Something has to hold a 60 x 60 x 25 mm axial fan (60 g) upright in front of a heat sink, inside an electronics case.

Datum: the fan's intake face, which bears on your part, on the fan's axis at floor level. The axis is 36 mm above the floor. The fan has a 57 mm bore and M4 screws on a 50 mm square, put in from the sink's side. Two M3 floor studs stand 8.7 mm in front of the datum face, 12 mm to each side of the axis. The case wall is 35.3 mm from the axis on one side.

Above lies a shelf of up to 2 kg, its underside 71.8 mm from the floor. When it is unscrewed, its front end should come to rest on this part; its rear end comes down on a duct of the same height. Air is 0 to 40 C, dry. We build 1,500 cases a year with one fan of this kind each.

An angle of 1.21 mm galvanised steel is enough for a 60 g fan: one punched blank and one fold, with no paint.

The upright is 66 mm wide, which covers the 60 mm fan and leaves 2.3 mm to the case wall. It is 71 mm high, so the shelf hangs 0.8 mm clear in use and drops onto its edge when loose.

The air hole matches the fan's 57 mm bore, so the sheet doesn't choke it. Four 5.4 mm holes on the 50 mm square take self-clinching M4 nuts, so that the screws can be driven from the fan's side with no loose nut in front. Their centres are 8 mm from the side edges, which keeps the sheet from bulging as they are pressed in.

The foot turns forward, away from the fan, and reaches 14.2 mm from the datum face. Two 3.4 mm holes drop over the studs.

CAD program (build123d, mm):

```python
"""Fan bracket. y is the height."""

from build123d import *

T = 1.21
BEND_R = 1.2
CLEAR = {3: 3.4, 4: 4.5}  # clearance holes by thread
CLINCH = {3: 4.2, 4: 5.4}  # holes for self-clinching nuts and standoffs by thread
SIDES = (-1, 1)


def corners(centre, a, b):
    """A pattern of four holes."""
    return [(centre[0] + i * a / 2, centre[1] + j * b / 2) for i in SIDES for j in SIDES]


STAND_H, STAND_FOOT, STAND_HOLE = 71, 13, 7.5  # height; the foot's reach and its holes, both from the upright's front face
SINK_FAN = dict(size=60, pitch=50, bore=57, hub=31)
SINK_FAN_H = 36
BRACKET_W = 66
BRACKET_NUTS, BRACKET_HOLES = corners((0, SINK_FAN_H), SINK_FAN["pitch"], SINK_FAN["pitch"]), (-12, 12)


def holes(d, places, depth=None):
    with Locations(*places):
        Hole(d / 2, depth)


def leg(side, width, x, z):
    """A place at y = side * width / 2, for a hole along y."""
    return Location((x, side * width / 2, z), (90 * side, 0, 0))


def bent_strip(start, length, points):
    """Sheet along x whose middle runs through the points (y, z)."""
    with BuildPart() as strip:
        with BuildSketch(Plane.YZ.offset(start)):
            with BuildLine():
                FilletPolyline(*points, radius=BEND_R + T / 2)
            trace(line_width=T)
        extrude(amount=length, dir=(1, 0, 0))
    return strip.part


with BuildPart() as bracket:
    add(bent_strip(-BRACKET_W / 2, BRACKET_W, [(STAND_H, T / 2), (T / 2, T / 2), (T / 2, T + STAND_FOOT)]))
    holes(SINK_FAN["bore"], [(0, SINK_FAN_H)])
    holes(CLINCH[4], BRACKET_NUTS)
    holes(CLEAR[3], [leg(1, 0, x, T + STAND_HOLE) for x in BRACKET_HOLES], T)

result = bracket.part
```
